Fixed half of the hinge that lets a drone's rotor arm fold down. Datum: hinge bolt axis; x outward, z up, mm.

- Inboard: a 30 mm tube, axis at z = 28, ending at x = -10. It must not turn or pull out; a 4 mm rivet enters from above at x = -37.
- Cables pass through, in a rubber bush made for a 24 mm hole.
- Bolt: 6 mm shoulder, 35 long, 10 mm head, M5 end with washer and nut. Tightening it must not pinch the moving half.
- Moving half: 18 wide over its bearings, radius 6.5 at the bolt; its face closes at x = 0.
- A sprung hook catches a 4 mm steel pin at x = -5, z = 57. It has two 5.3 mm prongs, 5.4 apart.
- Folded 100°, a 15 mm rubber buffer strikes upward at x = -24, z = 11, with 1.1 kN.
- Thrust: 80 N up at x = 342. Hook pull: 110 N.
- 600 a year, outdoors.

Thrust gives 27 N m about a bolt that lies below the tube, so it closes the joint. I meet it with a 10 mm flange whose face reaches z = 47; the contact there is about 0.6 kN.

The fork is milled from 6061 and is 36 mm wide. The bolt's head sinks 1 mm, so the 35 mm shoulder spans the rest exactly. The nut then seats on the shoulder and cannot draw the sides in. The gap is 18.3 mm, 0.3 over the moving half.

Two 5 mm ears hold the catch pin in 3.98 mm press holes. A 4 mm fin between the hook's prongs supports the pin in the middle.

The tube sits in a split barrel of 35 mm, closed by an M4 screw in a short ear at its mouth. Between ear and flange the underside is cut flat at z = 11, which gives the buffer its landing face.

The model, in FreeCAD:

```python
"""Hinge fork."""

import math
import FreeCAD as App
import Part
from FreeCAD import Vector


def sin(degrees):
    return math.sin(math.radians(degrees))


def cos(degrees):
    return math.cos(math.radians(degrees))


CLEAR = {3: 3.4, 4: 4.5, 6: 6.6}  # clearance holes by thread
LEAD_IN = 0.5  # chamfer at the mouth of a socket
BLEND = 4.5  # inside corners that the cutter leaves
CLAMP_L = 54
TUBE_D = 30
SOCKET_PLAY = 0.15
RIVET_HOLE = 4.1
RIVET_AT = CLAMP_L / 2
AXIS_UP = 28
BARREL_D, BARREL_L, FLANGE_T, FLANGE_W, FLANGE_H, CABLE_BORE = 35, 48, 10, 36, 47, 24
KEEL_W, KEEL_DROP, PINCH_DROP, PINCH_L = 16, 8, 4, 10  # the pinch ear under a barrel
SLIT_W = 1.5
SAW_D = 40
SLIT_IN = 4
SLIT_RUN = 18
KNUCKLE_R = 6.5
PIVOT_D = 6
PIVOT_L = 35
PIVOT_PLAY = 0.05
ROOF_Z = 11
PIVOT_SEAT, PIVOT_SINK = 11, FLANGE_W - PIVOT_L  # the bolt's head is sunk, so that its shoulder spans the fork and the nut can't draw the knuckles in
PIVOT_FLANGE = (12, 1)
FORK_PLAY = 0.3
FORK_GAP = KEEL_W + 2 * PIVOT_FLANGE[1] + FORK_PLAY
EAR_W, EAR_H, FIN_W, FIN_H = 5, 62, 4, 72
PIN_HOLE = 3.98
PIN_Z = 57
CATCH_X = -5
X, Y, Z = Vector(1, 0, 0), Vector(0, 1, 0), Vector(0, 0, 1)


def outline(corners, right, up):
    """A face through (x, y) or (x, y, radius) corners, with x along right and y along up."""
    points, spots, edges = [right * c[0] + up * c[1] for c in corners], [], []
    for k, c in enumerate(corners):
        p, radius = points[k], c[2] if len(c) > 2 else 0
        a, b = (points[k - 1] - p).normalize(), (points[(k + 1) % len(points)] - p).normalize()
        half = math.degrees(a.getAngle(b)) / 2
        run = radius * cos(half) / sin(half)
        middle = p + (a + b).normalize() * (radius / sin(half) - radius) if radius else None
        spots.append((p + a * run, middle, p + b * run))
    for k, (start, middle, end) in enumerate(spots):
        if middle is not None:
            edges.append(Part.Arc(start, middle, end).toShape())
        following = spots[(k + 1) % len(spots)][0]
        if (following - end).Length > 1e-6:  # two arcs may meet without a line
            edges.append(Part.LineSegment(end, following).toShape())
    return Part.Face(Part.Wire(edges))


def bore(d, start, way, depth):
    return Part.makeCylinder(d / 2, depth, start, way)


def lead_in(d, mouth, way):
    return Part.makeCone(d / 2 + LEAD_IN, d / 2, LEAD_IN, mouth, way)


def socket_bore(d, mouth, way, depth):
    """The seat of a tube, with its lead-in."""
    return [bore(d + SOCKET_PLAY, mouth, way, depth), lead_in(d + SOCKET_PLAY, mouth, way)]


def barrel_section(d):
    """A barrel with its keel toward -z."""
    r, side, bottom = d / 2, KEEL_W / 2, -d / 2 - KEEL_DROP
    # centre of the blend between the barrel and the keel's side
    cy = side + BLEND
    cz = -math.sqrt((r + BLEND) ** 2 - cy ** 2)
    centre = Vector(0, cy, cz)
    on_barrel = centre * (r / (r + BLEND))
    on_keel = Vector(0, side, cz)
    middle = centre + (on_barrel + on_keel - centre * 2).normalize() * BLEND

    def other(v):
        return Vector(v.x, -v.y, v.z)

    low, low_other = Vector(0, side, bottom), Vector(0, -side, bottom)
    return Part.Face(Part.Wire([
        Part.Arc(on_barrel, Vector(0, 0, r), other(on_barrel)).toShape(),
        Part.Arc(other(on_barrel), other(middle), other(on_keel)).toShape(),
        Part.LineSegment(other(on_keel), low_other).toShape(),
        Part.LineSegment(low_other, low).toShape(),
        Part.LineSegment(low, on_keel).toShape(),
        Part.Arc(on_keel, middle, on_barrel).toShape(),
    ]))


def pinch_hole(at, way):
    """Across a keel: clear in the near jaw, tapped M4 in the far one."""
    return [bore(CLEAR[4], at, way, KEEL_W / 2), bore(4, at, way * -1, KEEL_W / 2)]


def saw_centre(tube_d):
    """How far from a tube's axis the slitting saw's own axis runs."""
    return tube_d / 2 - SLIT_IN + SAW_D / 2


def slit(mouth, way, down, tube_d, run=SLIT_RUN):
    """The saw cut through a keel, from the mouth of the socket."""
    r, centre = SAW_D / 2, saw_centre(tube_d)
    across = way.cross(down)
    face = outline([(-run, centre - r), (run + r, centre - r, r), (run + r, centre + r, r), (-run, centre + r)], way, down)
    return face.translated(mouth - across * (SLIT_W / 2)).extrude(across * SLIT_W)


PINCH_X, PINCH_Z = BARREL_L - PINCH_L / 2, AXIS_UP - BARREL_D / 2 - PINCH_DROP
KNUCKLE_SIDE = KNUCKLE_R * cos(45)
RIVET_X = FLANGE_T + RIVET_AT


def keel_relief(s):
    """What the side cut leaves of the barrel on side s of the bolt, from the flange to the pinch ear."""
    bottom = AXIS_UP - BARREL_D / 2 - KEEL_DROP
    return [(s * (BARREL_L - PINCH_L), ROOF_Z, BLEND), (s * (BARREL_L - PINCH_L), bottom, 3), (s * BARREL_L, bottom, 3)]


def fork_side():
    # the two corners of KNUCKLE_R make the round of the knuckle
    return outline([(0, FIN_H), (0, 2 * KNUCKLE_SIDE, BLEND), (2 * KNUCKLE_SIDE, 0, KNUCKLE_R), (0, -2 * KNUCKLE_SIDE, KNUCKLE_R),
                    (-FLANGE_T, FLANGE_T - 2 * KNUCKLE_SIDE, 3), (-FLANGE_T, ROOF_Z, BLEND), *keel_relief(-1), (-BARREL_L, FIN_H)], X, Z)


def fork_flange():
    """The flange with its two ears and the fin between them, which carry the catch pin."""
    w, ear, fin = FLANGE_W / 2, FLANGE_W / 2 - EAR_W, FIN_W / 2
    half = [(w, -KNUCKLE_R - 1), (w, EAR_H, 2), (ear, EAR_H, 2), (ear, FLANGE_H, BLEND), (fin, FLANGE_H, BLEND), (fin, FIN_H, 1.5)]
    return outline(half + [(-c[0], *c[1:]) for c in reversed(half)], Y, Z)


w = FLANGE_W / 2
flange = fork_flange().translated(Vector(-FLANGE_T, 0, 0)).extrude(X * (FLANGE_T + KNUCKLE_R + 1))
barrel = barrel_section(BARREL_D).translated(Vector(-BARREL_L, 0, AXIS_UP)).extrude(X * (BARREL_L - FLANGE_T))
side = fork_side().translated(Vector(0, -FLANGE_W, 0)).extrude(Y * (2 * FLANGE_W)).removeSplitter()
body = flange.fuse(barrel).removeSplitter().common(side)

mouth = Vector(-BARREL_L, 0, AXIS_UP)
cuts = [Part.makeBox(4 * FLANGE_T, FORK_GAP, 2 * ROOF_Z, Vector(-2 * FLANGE_T, -FORK_GAP / 2, -ROOF_Z))]
cuts += socket_bore(TUBE_D, mouth, X, BARREL_L - FLANGE_T)
cuts.append(bore(CABLE_BORE, mouth, X, BARREL_L))
cuts.append(bore(PIVOT_SEAT, Vector(0, w, 0), Y * -1, PIVOT_SINK))
for d, at in ((PIVOT_D + PIVOT_PLAY, Vector(0, w - PIVOT_SINK, 0)), (PIN_HOLE, Vector(CATCH_X, w, PIN_Z))):
    cuts.append(bore(d, at, Y * -1, FLANGE_W))
    cuts.append(lead_in(d, at, Y * -1))
cuts.append(bore(RIVET_HOLE, Vector(-RIVET_X, 0, AXIS_UP), Z, BARREL_D))
cuts += pinch_hole(Vector(-PINCH_X, 0, PINCH_Z), Y)
cuts.append(slit(mouth, X, Z * -1, TUBE_D))
for tool in cuts:
    body = body.cut(tool)

result = body.removeSplitter()
Part.show(result)
```
